Fixed on the shaft of a small servo motor, this pinion starts a gear train and turns at up to 23,600 rpm, passing 8 mN m at stall. The shaft is 1.5 mm with its end knurled to 1.58, and 9 mm away runs a 50-tooth brass wheel of module 0.3, 1 mm thick, its teeth shifted inward by 0.4 module, to be driven at 5:1, its lower face 0.3 mm above the lowest point the pinion may reach. A fixed hood surrounds the pinion with a bore of 4.3 mm at its narrow end, and its ceiling is 1.8 mm above that lowest point; the teeth run in grease, and 50,000 pinions are needed a year.

At 5:1 against 50 teeth the pinion has 10. So few would be undercut at standard proportions, so the teeth are shifted outward by 0.4 module, which matches the wheel's inward shift and suits the 9 mm between centres. That makes the pinion 3.84 mm over its tips, 0.23 mm clear of the hood, and leaves 0.5 mm of metal between the tooth roots and the bore.

The tooth force is only 0.008 / 0.0015 = 5.3 N, so free-cutting brass is strong enough and needs no hardening. The pinion is turned from bar, drilled 1.5 mm and hobbed. The knurl bites into the brass as it is pressed on, so it needs no key or adhesive.

A length of 1.6 mm covers the 1 mm wheel with 0.3 mm to spare on each side, and stays 0.2 mm below the ceiling.

The part in CadQuery (millimetres):

```python
"""Motor pinion."""

from math import acos, cos, pi, radians, sin, tan
import cadquery as cq

PRESSURE_ANGLE = 20


class Teeth:
    def __init__(self, module, count, shift, thinning=0.05):
        self.module = module
        self.count = count
        self.shift = shift
        self.thinning = thinning  # in modules

    @property
    def pitch_d(self):
        return self.module * self.count

    @property
    def tip_d(self):
        return self.pitch_d + 2 * self.module * (1 + self.shift)

    @property
    def root_d(self):
        return self.tip_d - 4.5 * self.module

    @property
    def backlash(self):
        return self.thinning * self.module


SHIFT = 0.4
MOTOR_PINION = Teeth(0.3, 10, SHIFT)
MOTOR_PINION_L = 1.6
MOTOR_PINION_BORE = 1.5
EDGE_BREAK = 0.1


def tooth_half_angle(teeth, radius):
    """Half the angle, in radians, that an involute tooth spans at a radius."""
    pressure = radians(PRESSURE_ANGLE)
    here = acos(min(teeth.pitch_d / 2 * cos(pressure) / radius, 1))
    thickness = teeth.module * (pi / 2 + 2 * teeth.shift * tan(pressure)) - teeth.backlash
    return thickness / teeth.pitch_d + tan(pressure) - pressure - tan(here) + here


def gear_outline(teeth):
    """Involute teeth, the first on +x."""
    root, tip = teeth.root_d / 2, teeth.tip_d / 2
    foot = teeth.pitch_d / 2 * cos(radians(PRESSURE_ANGLE))
    radii = [root] + [foot + (tip - foot) * k / 3 for k in range(4)]
    step = 2 * pi / teeth.count

    def polar(r, angle):
        return (r * cos(angle), r * sin(angle))

    def flank(middle, side):
        return [polar(r, middle + side * tooth_half_angle(teeth, r)) for r in radii]

    outline = cq.Workplane("XY").moveTo(*flank(0, -1)[0])
    for k in range(teeth.count):
        rising, falling, following = flank(k * step, -1), flank(k * step, 1), flank((k + 1) * step, -1)
        outline = (
            outline
            .lineTo(*rising[1])
            .spline(rising[2:], includeCurrent=True)
            .threePointArc(polar(tip, k * step), falling[-1])
            .spline(falling[3:0:-1], includeCurrent=True)
            .lineTo(*falling[0])
            .threePointArc(polar(root, (k + 0.5) * step), following[0])
        )
    return outline.close()


bore = MOTOR_PINION_BORE

result = (
    gear_outline(MOTOR_PINION)
    .extrude(MOTOR_PINION_L)
    .faces(">Z").workplane(origin=(0, 0, 0))
    .cskHole(bore, bore + 2 * EDGE_BREAK, 90)
    .faces("<Z").workplane(origin=(0, 0, 0))
    .cskHole(bore, bore + 2 * EDGE_BREAK, 90)
)
```
